Each leg of a 1.6 kg walking robot hangs from one side plate by a single fixed pivot. Design that pivot; ten a year are needed.

Distances run inward from the side plate's inner face.
- Side plate: clear polycarbonate, 6 mm thick within 5%, with a 7.0 mm reamed hole right through, chamfered 0.3 mm at both mouths. It cracks if screws stress it for long.
- Thigh: acrylic, faced to 10 mm thick, with a 7.0 mm reamed bore, chamfered 0.3 mm at both mouths. Its middle plane is 9.5 mm from the plate, and it swings about 46 degrees at every step.
- The thigh may tip sideways by no more than 0.2 degrees, as tipping costs the robot its balance. It needs a little end float.
- Load at the thigh's middle plane: 50 N across the axis, with a sideways moment of 0.3 N m.
- The thigh must come off for service without disturbing the pivot's seat in the plate.
- Use is dry, indoors.

Sideways tipping governs the fit. A 6.97 mm journal in the 7.0 mm bore gives 0.03 mm of play over about 9.4 mm between the chamfers, or 0.18 degrees. The limit allows only 0.003 mm more, and an H7 bore at its largest, 7.015 mm, would give 0.27 degrees. So each journal is turned 0.02 to 0.03 mm smaller than its thigh's measured bore. The journal is 10.2 mm long, so the thigh keeps 0.2 mm of end float when a 9 mm washer is pulled up on the steel end. A plain M3 washer is 7 mm across and would slip through the bore.

An 11 mm collar, 4.4 mm long, sets the thigh's distance and bears flat on the plate against tipping. Behind it a 7.03 mm spigot is pressed through all 6 mm of plate. The 0.03 mm of interference strains the plastic by about 0.4%.

Each end has an M3 thread, so the thigh comes off without moving the spigot. The spigot is drawn 6 mm long, but the sheet may be 0.3 mm thicker or thinner, so each is turned to the measured thickness of its plate. It then ends flush with the plate, so its screw pulls on steel and not on polycarbonate.

At the plate's face the moment is 50 x 9.5 + 300 = 775 N mm. Through the tapped section that gives about 24 MPa, low for 303 stainless steel. The pin is turned from bar: journal and collar first, then the spigot in a collet.

The part in CadQuery (millimetres):

```python
"""Hip pin. Its thigh end is z = 0, and z runs outward; the side plate's inner face is at z = 14.6.
LEG_X and PLATE_X count from the robot's middle."""

from math import radians, tan
import cadquery as cq

PITCH = {2: 0.4, 2.5: 0.45, 3: 0.5, 4: 0.7}
LEAD_IN = 0.3
LEG_RUN = 0.03                                      # play of the journal in the thigh's bore, which leans the robot on one foot
LEG_X = 40.5
PLATE_T = 6
PLATE_X = 50                                        # inner faces
THIGH_T = 10
PIN_D, PIN_L = 7, THIGH_T + 0.2                     # with the end float
COLLAR_D, COLLAR_L = 11, PLATE_X - LEG_X - PIN_L / 2
HIP_PRESS, PIN_TAP = 0.03, 7


def tap_drill(d):
    return d - PITCH[d]


def drill_depth(d, thread):
    return thread + 3 * PITCH[d]


def tapped_hole(d, thread):
    """A blind thread that runs down from z = 0, with the tap drill's hole and point below it."""
    core, depth = tap_drill(d) / 2, drill_depth(d, thread)
    return (
        cq.Workplane("XZ")
        .polyline([(0, 0), (0, -depth - core * tan(radians(31))), (core, -depth), (core, -thread), (d / 2, -thread), (d / 2, 0)])
        .close()
        .revolve(360, (0, 0), (0, 1))
    )


def stepped(*steps, lead_in=LEAD_IN):
    """A turned pin from (diameter, length) steps along +z, both ends chamfered."""
    points, z = [(0, 0)], 0
    for d, length in steps:
        points += [(d / 2, z), (d / 2, z + length)]
        z += length
    body = cq.Workplane("XZ").polyline(points + [(0, z)]).close().revolve(360, (0, 0), (0, 1))
    return body.faces("<Z or >Z").edges().chamfer(lead_in)


HIP_PIN_L = PIN_L + COLLAR_L + PLATE_T
HIP_PIN_STEPS = [(PIN_D - LEG_RUN, PIN_L), (COLLAR_D, COLLAR_L), (PIN_D + HIP_PRESS, PLATE_T)]

hole = tapped_hole(3, PIN_TAP)
pin = (
    stepped(*HIP_PIN_STEPS)
    .cut(hole.rotate((0, 0, 0), (1, 0, 0), 180))
    .cut(hole.translate((0, 0, HIP_PIN_L)))
)

result = pin
```
